A wafer coater's spindle rises through the floor of a bowl where resist and solvent collect. A sleeve has to keep them off it, 40 a year.

Heights are from the underside of the bowl's floor, in mm. The floor is 1.5 mm stainless 304 with a 76.2 hole.
- The spindle housing inside is 60 across, up to +38.5, with screw heads to +41.5. The sleeve mustn't touch it.
- A V-ring on the housing, 71 across, seals upward against a flat face at -30.
- The chuck's hub, 40 across, turns from +45.5 upward.
- A plastic ring sits on top at +57.5: bore 48, socket 76.6 across and 4 deep, three M4 screws on radius 31.
- Purge nitrogen, 10 l/min, enters radially at -11 through a G1/8 fitting with a 16 mm sealing face, in line with one screw.

The exhaust's mouth at +21.5 limits how deep liquid can stand.

Liquid can't stand higher than +21.5, and the sleeve's crown at +57.5 is 36 above that. It is turned from 304 hollow bar, so it can be welded to the 304 bowl and electropolished with it.

The 64 bore stands 2 mm clear of the housing all round. Outside, the sleeve is 76 across and passes the floor's hole. Below the floor it thickens to 88, which gives a shoulder to bear against the floor and a broad face for the V-ring. It also makes the wall 12 thick: after a 1 mm deep spot face, 11 remain for the G1/8 thread.

At the top the bore narrows to 48 over the last 12 mm, which start above the housing's screw heads. That gives room for M4 threads 7 deep, and a 4 mm gap round the hub. The nitrogen leaves there through π/4 x (48² - 40²) = 553 mm², at 0.3 m/s, and keeps vapour from drifting down.

CAD program (CadQuery, mm):

```python
"""Bowl sleeve. Keeps pooled liquid from the spindle; purge gas rises inside it. It stands clear of the housing, so that the housing has no part in placing the bowl."""

import math
import cadquery as cq

G18 = 9.73
SPOT_D, SPOT_DEPTH = 16, 1
PITCH = {4: 0.7}
DRILL_ANGLE = 140
BOWL_Z = 254.5
SLEEVE_D = 76
SLEEVE_FOOT_D = 88
SLEEVE_BORE = 64
SLEEVE_TOP = 312
SLEEVE_FOOT = 30
PURGE_DOWN = 11
THROAT_D, THROAT_L, PLENUM_SCREW_R, PLENUM_THREAD_L = 48, 12, 31, 7


def drill_point(d):
    return d / 2 / math.tan(math.radians(DRILL_ANGLE / 2))


def core_size(d):
    return round(d - PITCH[d], 1)


def tap(d, depth):
    """Blind threads, drilled three pitches deeper."""
    core = core_size(d)
    core_depth = depth + 3 * PITCH[d]
    return (
        cq.Workplane("XZ")
        .polyline([
            (0, 0),
            (d / 2, 0),
            (d / 2, -depth),
            (core / 2, -depth),
            (core / 2, -core_depth),
            (0, -core_depth - drill_point(core)),
        ])
        .close()
        .revolve(360, (0, 0, 0), (0, 1, 0))
        .val()
    )


top, bore, throat = SLEEVE_TOP - BOWL_Z, SLEEVE_BORE / 2, THROAT_D / 2

sleeve = (
    cq.Workplane("XZ")
    .polyline([
        (bore, -SLEEVE_FOOT),
        (SLEEVE_FOOT_D / 2, -SLEEVE_FOOT),
        (SLEEVE_FOOT_D / 2, 0),
        (SLEEVE_D / 2, 0),
        (SLEEVE_D / 2, top - 1),
        (SLEEVE_D / 2 - 1, top),
        (throat, top),
        (throat, top - THROAT_L),
        (bore, top - THROAT_L),
    ])
    .close()
    .revolve(360, (0, 0, 0), (0, 1, 0))
)

plenum_thread = tap(4, PLENUM_THREAD_L)
plenum_screws = (
    cq.Workplane("XY", origin=(0, 0, top))
    .polarArray(PLENUM_SCREW_R, 0, 360, 3)
    .eachpoint(lambda place: plenum_thread.moved(place), True)
)

# A flat seat in a round wall for the sealing ring of a fitting.
purge_port = cq.Workplane("YZ", origin=(SLEEVE_FOOT_D / 2 - SPOT_DEPTH, 0, -PURGE_DOWN))
spot_face = purge_port.circle(SPOT_D / 2).extrude(SPOT_DEPTH)
purge_hole = purge_port.circle(G18 / 2).extrude(-SLEEVE_FOOT_D / 2)

result = sleeve.cut(plenum_screws).cut(spot_face).cut(purge_hole)
```
